Behind this cover at a robot's elbow lie a motor and a belt that a fitter must reach, and it keeps spray away from them. It closes an octagonal end face 124 wide, whose sloping corners start 40 from each centre line. The face reaches 61 below its centre but only 60 above it, where the housing's top is milled flat for a valve. The valve's plate lies on that flat and stands out 29 over the cover, from the left side to 6 right of the centre. From the same centre, M4 threads lie at (±46, ±45.5), and a rebate 1 deep, 114 × 112 overall, holds a foam band 1.5 thick that must be squeezed until the cover meets metal. The supply needed is 300 a year.

Only the four corners have threads, so each side of the cover spans 91 or 92 mm with the foam pushing back in between. I make it 5 mm thick, so that it stays flat there and squeezes the band evenly. A flat plate is enough, since the rebate in the housing takes the foam. It is cut from 6061 and painted.

The outline is the housing's octagon drawn in by 1 mm, then cut off at 59 above and below the centre, which gives 122 × 118. The step hides the scatter of a cast edge and leaves nothing to catch on. At the top, 1 mm off the octagon alone would leave no step and no gap: the edge would lie at 60, just where the underside of the valve plate does, so paint or a little scatter would make the two rub or jam. At 59 it clears the plate by 1 mm, and still bears on 3 mm of metal above the rebate. The bottom edge is cut to match, so that the cover fits either way up. Four clearance holes of 4.5 take the M4 screws. They lie outside the foam band, so water that creeps along a thread still hasn't passed the seal.

CAD program (CadQuery, mm):

```python
"""Rear cover."""

import cadquery as cq

CLEARANCE = {3: 3.4, 4: 4.5, 5: 5.5, 6: 6.6, 8: 9, 10: 11}

OCTAGON_HALF = 62
OCTAGON_HIGH = 61
OCTAGON_FLAT = 40
REAR_COVER_THICK = 5
REAR_COVER_HIGH = 59  # from the centre to the top and bottom edges: 1 under the valve plate, either way up
REAR_SCREW_AT = [(x, y) for x in (46, -46) for y in (45.5, -45.5)]


def octagon(inset):
    """The housing's section."""
    wide, high, flat_half = OCTAGON_HALF - inset, OCTAGON_HIGH - inset, OCTAGON_FLAT - 0.41 * inset
    half = [(flat_half, -high), (wide, -flat_half), (wide, flat_half), (flat_half, high)]
    return [(way * x, way * y) for way in (1, -1) for x, y in half]


result = (
    cq.Workplane("XY")
    .polyline(octagon(1))
    .close()
    .extrude(REAR_COVER_THICK)
    .intersect(
        cq.Workplane("XY").box(
            2 * OCTAGON_HALF, 2 * REAR_COVER_HIGH, REAR_COVER_THICK, centered=(True, True, False)
        )
    )
    .faces(">Z")
    .workplane(origin=(0, 0, REAR_COVER_THICK))
    .pushPoints(REAR_SCREW_AT)
    .hole(CLEARANCE[4])
)
```
